A shock absorber's lower mounting eye has to be joined to the base of its body. Design the piece between them.

The base is a drawn steel cap with a flat underside, 19.4 mm across before it curves away. The eye is a plain steel tube, 25 mm outside and 21 mm wide, lying crosswise, with its centre 15 mm below that flat. Both joints will be welded all round, and the eye must sit true before the welder starts.

Landings push 4 kN straight through; rebound pulls with about 2.7 kN. The joint is exposed to snow and water. We build 20,000 shocks a year, one piece in each.

Only 2.5 mm separates the eye from the cap at the centre line, so this is a short slug with a hollow for the eye. Filling that space with weld metal alone would leave the eye's position to the welder.

The slug is cold headed from C10C, a low-carbon steel that heads and welds well. It is 19.5 mm across at the cap, which uses the whole flat, and tapers by 5 degrees a side toward the eye. It stays within the 21 mm width of the eye.

A 25 mm saddle is milled across it. Its two horns reach 6 mm from the cap and locate the eye. The section at the bottom of the saddle is about 285 mm², so 4 kN gives 14 MPa. The piece is painted together with the welded body.

The model, in OpenSCAD:

```openscad
// Eye neck, upside down: the cap's flat is at z = 0, and the eye lies above it.

$fn = 96;

eye_d = 25;
cap_x = 15;
neck_d = 19.5;
neck_h = 6;
neck_draft = 5;

// The eye's outside, across a piece that it meets at this height.
module saddle(height) {
    translate([0, 0, height + eye_d / 2])
        rotate([0, 90, 0])
            cylinder(h = 2 * eye_d, d = eye_d, center = true);
}

module neck() {
    difference() {
        cylinder(h = neck_h, r1 = neck_d / 2, r2 = neck_d / 2 - neck_h * tan(neck_draft));
        saddle(cap_x - eye_d / 2);
    }
}

neck();
```
